Two of the coating heads stand above a winder, where a drop of ink would spoil the film roll. A tray on the backplate must catch it. One design serves both places, 12 a year.

Seen from the front and measured from the tray's middle, ink can fall anywhere from 190 mm left to 195 mm right, and from 22 to 280 mm in front of the backplate. At the rewinder the roll is 400 mm across, with its axis 44 mm to the left; cover all of it. There are 300 mm of height between roll and head. An open oven hatch hangs 380 mm in front of the backplate, and the tray must stay behind it.

The worst spill is one ink bottle, 100 mL with solvent. The operator lays a wipe in the tray and changes it from the front.

The tray is laser-cut and bent from 2 mm 304 sheet, which solvent does not attack and which needs no paint.

- **Length:** 600 mm. The roll reaches 244 mm to the left of the middle, so 56 mm are left beyond it.
- **Depth:** 360 mm, which covers the ink's 280 and stays 20 mm behind the hanging hatch.
- **Lips:** 12 mm high at the front and both ends. A whole bottle would stand only 100,000 mm³ / (596 x 356 mm) = 0.47 mm deep, and the wipe soaks it up. The corners can therefore stay open, without welding. The end lips also stiffen the floor, which is held only at the rear.
- **Rear flange:** 40 mm high, with two 6.6 mm holes for M6, 400 mm apart. They are 25 mm above the underside, so a key passes over the front lip.

The part in build123d (millimetres):

```python
"""Drip tray. Lined with a wipe in use; its corners are left open

x is counted from the tray's middle and z up from its underside. y runs toward the backplate, whose front face is at y = 465.
"""

from build123d import *

WALL = 465
TRAY_L = 600
TRAY_SCREWS = [(-200, 25), (200, 25)]
X, Y, Z = Vector(1, 0, 0), Vector(0, 1, 0), Vector(0, 0, 1)
CUT = Mode.SUBTRACT


def discs(spots, d):
    with BuildSketch(mode=Mode.PRIVATE) as sketch:
        with Locations(*spots):
            Circle(d / 2)
    return sketch.sketch


def outline(corners):
    """A polygon through (u, v), or (u, v, radius) where the corner is round."""
    points = [corner[:2] for corner in corners]
    if sum(a[0] * b[1] - a[1] * b[0] for a, b in zip(points, points[1:] + points[:1])) < 0:
        points.reverse()
    with BuildSketch(mode=Mode.PRIVATE) as sketch:
        Polygon(*points, align=None)
        for u, v, radius in (corner for corner in corners if len(corner) == 3):
            fillet(sketch.vertices().sort_by_distance((u, v, 0))[0], radius)
    return sketch.sketch


def folded(path, t, inside=None):
    """The section of sheet t thick whose middle follows path; the inside radius is t unless given."""
    inside = inside or t
    points = [Vector(*point) for point in path]
    normals = [Z.cross(b - a).normalized() for a, b in zip(points, points[1:])]
    sides = {1: [], -1: []}
    for point, before, after in zip(points, normals[:1] + normals, normals + normals[-1:]):
        turn = before.cross(after).Z
        for side, corners in sides.items():
            corner = point + (before + after) * (side * t / 2 / (1 + before.dot(after)))
            radius = () if abs(turn) < 1e-6 else (inside if turn * side > 0 else inside + t,)
            corners.append((corner.X, corner.Y, *radius))
    return outline(sides[1] + sides[-1][::-1])


def across(axis):
    return Plane.YZ if axis == X else Plane.XZ if axis == Y else Plane.XY


def prism(axis, sketch, start, end, mode=Mode.ADD):
    """Extrudes a sketch along an axis."""
    extrude(sketch.moved(Pos(axis * min(start, end)) * across(axis).location), abs(end - start), dir=axis, mode=mode)


def holes(axis, spots, d, start, end):
    prism(axis, discs(spots, d), start, end, CUT)


t, front, end = 2, 105, TRAY_L / 2
with BuildPart() as tray:
    prism(X, folded([(front + t / 2, 12), (front + t / 2, t / 2), (WALL - t / 2, t / 2), (WALL - t / 2, 40)], t), 2 * t - end, end - 2 * t)
    prism(Y, folded([(t / 2 - end, 12), (t / 2 - end, t / 2), (end - t / 2, t / 2), (end - t / 2, 12)], t), front + 2 * t, WALL - 2 * t)
    holes(Y, TRAY_SCREWS, 6.6, WALL - t, WALL)

result = tray.part
```
